A trolley that runs under an I-beam finds its home position by sensing a steel flag fixed to the beam. The sensor has to ride on the trolley, beside the beam.

Datum: the trolley's axle centre, on the outer face of its side plate; y along the beam, z up.
- Side plate: M6 threads at y = ±22, z = 66. It ends at y = 92, short of the sensor and its nuts.
- Sensor: inductive, M18 × 1 barrel 50 mm long, with two nuts 24 across flats; it looks square to the plate. Its axis belongs at y = 110, z = 136.
- The flag's face is 20 mm inward of the datum face. The sensor is set 4 mm from it and sees up to 8 mm.
- An axle nut and a wire rope's end occupy the plate's face below z = 30.
- Someone may tug the cable with 50 N.
- Barn air, damp and corrosive.

60 a year.

Threads and sensor face the same way, so no fold is needed. A flat L does it: an arm 40 mm high along the trolley's plate, and at its end a column 44 mm wide that rises to z = 154. The sensor's nuts, 28 mm over their corners, sit on that column with room to spare. The arm's lower edge at z = 46 stays clear of the axle nut and the rope.

Laser-cutting gives outline and holes at once; tumbling blunts the edges. It is 304, so there is no plating to chip under the nuts.

I make it 6 mm thick to keep the gap steady. A 50 N tug at the sensor bends and twists the arm by some 0.2 mm, small against the 4 mm gap. The sensor's hole is 18.5 mm and the two for the bolts 6.6. All corners are rounded to 5 mm.

The model, in build123d:

```python
"""Home holder. The origin is the axle's centre in the middle of the trolley: the plate's outer face lies at x = -60, and outward is -x."""

from build123d import *

X, Y, Z = Vector(1, 0, 0), Vector(0, 1, 0), Vector(0, 0, 1)
RELIEF = 5
CLEAR = {2.5: 3, 3: 3.4, 4: 4.5, 5: 5.5, 6: 6.6, 8: 9, 10: 11, 16: 17}
SLOT_TRAVEL = 10  # default travel of a long hole; this part has none
LEAD_IN = 0.5
GAUGE_HALF = 52
CHEEK_T = 8
TROLLEY_HALF = GAUGE_HALF + CHEEK_T
HOLDER_BOLTS = [(-22, 66), (22, 66)]
HOLDER_T, HOLDER_FROM, HOLDER_LEG, HOLDER_TO, HOLDER_LOW, HOLDER_HIGH = 6, -35, 88, 132, 46, 86
SENSOR_Y = 110
HOME_Z = 136
SENSOR_D = 18


def across(axis, at=0):
    """The sketch plane square to a main axis; its coordinates are the other two, in order."""
    return {"x": Plane.YZ.offset(at), "y": Plane.XZ.offset(-at), "z": Plane.XY.offset(at)}[axis]


def seat(point, way, x_way=None):
    return Plane(origin=Vector(point), z_dir=way, **({} if x_way is None else {"x_dir": x_way})).location


def pad(sketch, axis, start, end, mode=Mode.ADD):
    """Extrudes a sketch along a main axis."""
    extrude(across(axis, start) * sketch, amount=end - start, dir={"x": X, "y": Y, "z": Z}[axis], mode=mode)


def outline(*points):
    with BuildSketch() as sketch:
        with BuildLine():
            Polyline(*points, close=True)
        make_face()
    return sketch.sketch


def holes(points, way, d, reach=9, slot=None, travel=SLOT_TRAVEL):
    """Holes that reach both ways from their points; with slot, long holes in that direction."""
    with BuildSketch() as hole:
        if slot is None:
            Circle(d / 2)
        else:
            SlotCenterToCenter(travel, d)
    extrude([seat(p, way, slot) * hole.face() for p in points], amount=reach, both=True, mode=Mode.SUBTRACT)


def on_wall(x, spots):
    return [(x, y, z) for y, z in spots]


top = HOME_Z + SENSOR_D
with BuildPart() as holder:
    pad(outline((HOLDER_FROM, HOLDER_LOW), (HOLDER_TO, HOLDER_LOW), (HOLDER_TO, top), (HOLDER_LEG, top), (HOLDER_LEG, HOLDER_HIGH), (HOLDER_FROM, HOLDER_HIGH)), "x", -TROLLEY_HALF - HOLDER_T, -TROLLEY_HALF)
    fillet(holder.edges().filter_by(Axis.X), RELIEF)
    holes(on_wall(-TROLLEY_HALF, HOLDER_BOLTS), X, CLEAR[6])
    holes([(-TROLLEY_HALF, SENSOR_Y, HOME_Z)], X, SENSOR_D + LEAD_IN)

result = holder.part
```
